A single plug pin in a car relay has to be connected to a circuit board that starts right beside it. Measure from the pin's axis, with z = 0 on the inner face of its plastic carrier. The pin offers a 3.5 mm shoulder at z = 0 and a 2.5 mm tail, which a riveting tool must reach from above. Two ribs on the carrier, 0.8 mm high, leave a channel from y = -2.7 to y = 2.9. The board's top face is at y = -0.8; the board is 1.6 mm thick, begins at z = 2, and has a slot 3.0 mm long in z and 1.2 mm wide, centred at x = -4.1, z = 4.8. Another circuit's conductor later covers x = ±2.6 from z = 5.6, a further one begins at x = -6.4, and relay parts begin at z = 7.5. The current is 10 A and the pin may be pulled with 50 N. Yearly need: 150,000, three to a unit.

The pin's tail must stay open to the riveting tool, so the conductor cannot rise straight above it. I let it lie flat round the tail and turn up at the side, at x = -4.1. That leaves 1.8 mm between the upright arm and a 3.8 mm rivet head, and 1.9 mm to the conductor of the next column.

It is 0.8 mm brass, punched and bent once in a progressive die with a 0.8 mm inside radius, then tinned for soldering. The flat eye has a 2.6 mm hole and measures 5.4 mm between the ribs, 0.1 mm clear on each side, so riveting cannot turn it and the leg stays in line with its slot.

The arm is 3.6 mm high and its lower edge seats on the board. One leg, 2.4 mm wide and 2.3 mm long, passes through and leaves 0.7 mm for the solder. At 10 A the leg's 1.9 mm² carries 5.2 A/mm².

The part in CadQuery (millimetres):

```python
"""Short link.

The pin's axis stands at x = 0, y = -12, and the carrier's inner face lies at z = 3.
"""

import cadquery as cq

BASE_T = 3
ROWS = (12, 2, -12)
TAIL_HOLE = 2.6
BOARD_Y = -12.8
STRIP_T = 0.8
STRIP_R = 0.8
LEG_W = 2.4
LEG_L = 2.3
LINK_W = 5.2
SHOULDER_W = 3.6
ARM_H = 3.6
ARM_Y = -4.1
ARM_X = 7.8

EYE_LOW, ARM_TOP = ROWS[2] - LINK_W / 2, BOARD_Y + ARM_H

# bent strip
ARM_OUT, ARM_IN = ARM_Y - STRIP_T / 2, ARM_Y + STRIP_T / 2
ARM_END = ARM_X + SHOULDER_W / 2
BEND_X, BEND_Z = ARM_IN + STRIP_R, BASE_T + STRIP_T + STRIP_R

link = (
    cq.Workplane("XZ", origin=(0, ARM_TOP, 0))
    .moveTo(LINK_W / 2, BASE_T)
    .lineTo(BEND_X, BASE_T)
    .tangentArcPoint((ARM_OUT, BEND_Z), relative=False)
    .lineTo(ARM_OUT, ARM_END)
    .lineTo(ARM_IN, ARM_END)
    .lineTo(ARM_IN, BEND_Z)
    .tangentArcPoint((BEND_X, BASE_T + STRIP_T), relative=False)
    .lineTo(LINK_W / 2, BASE_T + STRIP_T)
    .close()
    .extrude(ARM_H)
)

# eye
eye = (
    cq.Workplane("XY", origin=(0, EYE_LOW, BASE_T))
    .box(LINK_W, ARM_TOP - EYE_LOW, STRIP_T, centered=(True, False, False))
    .edges("|Z and <Y")
    .fillet(1)
)

# solder leg that hangs from the shoulder
leg = (
    cq.Workplane("XY", origin=(ARM_Y, BOARD_Y - LEG_L, ARM_X))
    .box(STRIP_T, LEG_L, LEG_W, centered=(True, False, True))
    .edges("|X and <Y")
    .fillet(0.4)
)

hole = (
    cq.Workplane("XY", origin=(0, ROWS[2], BASE_T))
    .circle(TAIL_HOLE / 2)
    .extrude(STRIP_T)
)

result = link.union(eye).union(leg).cut(hole)
```
